This is the right-hand arm of a folding pull-up bar, level in use. Positions are from its pivot axis, forward being away from the wall.

- Pivot: turns on a 15 mm sleeve between cheeks 41 mm apart.
- Cross member: bolts to the inner side with two M10 bolts, 49.5 and 114.5 mm forward. Spacer sleeves, 15 mm outside, slide in from that side and must bear on the far side.
- Bar: 25 mm round, lying across the arm, axis 363 mm forward and 49 mm up. A vertical M10 bolt holds it; its 10 mm square neck enters 3 mm into the underside.
- Underside: 40 mm below the axis. A catch there, 220 mm forward, takes the strut's thrust. A buffer's 6 mm stem enters 241 mm forward.
- Front: a handle plate, 400 mm forward. The hand pulls down 590 N, 497 mm forward.
- Margin 1.5. 20,000 a year.

A closed rectangular tube gives flat faces for every neighbour and needs only sawing, drilling and one milled seat. I take 40 × 80 mm S235 with a 2 mm wall, 415 mm long, so 15 mm stands behind the pivot. At the catch the hand's pull bends it with 590 × 277 / 9,740 = 17 MPa, or 25 MPa with the margin.

- The pivot hole is 15.5 mm through both sides.
- The cross member's holes are 15.5 mm in the inner wall but 10.5 mm in the outer one. The spacer sleeves pass the first and stop against the second, so the bolts cannot crush the tube.
- The bar's saddle is 3.5 mm deep. It cuts right through the 2 mm top wall, and that opening lets the clamp bolt up.
- Below it, a 15.5 mm hole clears the bolt's square neck, which is 14.1 mm across its corners.

The neighbouring plates are welded on before powder coating.

The model, in CadQuery:

```python
"""Arm. The origin is the pivot; the arm points to -y, and its outer wall is at +x.
Names that end in _Y or _Z give places from the wall and from the lower edge of its plate."""

from math import cos, radians, sin
import cadquery as cq

M10_HOLE = 10.5
SLEEVE_HOLE = 15.5
ARM_W, ARM_H, ARM_R = 40, 80, 3
ARM_WALL = 2
ARM_Y, ARM_Z = -85, 210  # the pivot
ARM_TAIL, ARM_REACH = 15, 400  # behind and before the pivot
STRUT_Y = -33
STRUT_Z, STRUT_ANGLE = 33, 21.5
PIN_AT = 292
CROSS_Y = -167
FLANGE_PITCH = 65
PILOT_D = 6  # the catch's pilot hole, through which the buffer's stem passes
NOTCH_PLAY = 0.5  # round the pin
ARM_BUFFER_AT = -22
STEM_HOLE = PILOT_D
BAR_D = 25
BAR_Y = -448
SADDLE_DEEP = 3.5  # the bar's seat in the arm, open for the clamp bolt
SIDES = (-1, 1)
FLANGE_YS = [CROSS_Y + s * FLANGE_PITCH / 2 for s in SIDES]
BAR_Z = ARM_Z + ARM_H / 2 + BAR_D / 2 - SADDLE_DEEP
FLANGE_HOLES = [y - ARM_Y for y in FLANGE_YS]


def on_strut(distance):
    """y and z of the strut's axis, so far from its pivot."""
    return STRUT_Y - distance * cos(radians(STRUT_ANGLE)), STRUT_Z + distance * sin(radians(STRUT_ANGLE))


NOTCH_Y = on_strut(PIN_AT - NOTCH_PLAY)[0]  # the pin bears on the notch's end, in line with the strut
ARM_BUFFER_Y = NOTCH_Y + ARM_BUFFER_AT
side = 1


def bar(width, height, radius):
    """A bar with rounded edges, as long as the arm."""
    return (
        cq.Workplane("XZ", origin=(0, ARM_TAIL, 0))
        .rect(width, height)
        .extrude(ARM_TAIL + ARM_REACH)
        .edges("|Y")
        .fillet(radius)
    )


flange_points = [(y, 0) for y in FLANGE_HOLES]

arm = bar(ARM_W, ARM_H, ARM_R).cut(bar(ARM_W - 2 * ARM_WALL, ARM_H - 2 * ARM_WALL, ARM_R - ARM_WALL))
arm = (
    arm.cut(cq.Workplane("YZ").circle(SLEEVE_HOLE / 2).extrude(ARM_W, both=True))
    .cut(cq.Workplane("YZ").pushPoints(flange_points).circle(M10_HOLE / 2).extrude(ARM_W, both=True))
    # the saddle
    .cut(cq.Workplane("YZ").center(BAR_Y - ARM_Y, BAR_Z - ARM_Z).circle(BAR_D / 2).extrude(ARM_W, both=True))
    # the flange sleeves go in through the inner wall
    .cut(cq.Workplane("YZ").pushPoints(flange_points).circle(SLEEVE_HOLE / 2).extrude(-side * ARM_W))
    # clears the clamp bolt's neck
    .cut(cq.Workplane("XY").center(0, BAR_Y - ARM_Y).circle(SLEEVE_HOLE / 2).extrude(-ARM_H))
    .cut(cq.Workplane("XY").center(0, ARM_BUFFER_Y - ARM_Y).circle(STEM_HOLE / 2).extrude(-ARM_H))
)

result = arm
```
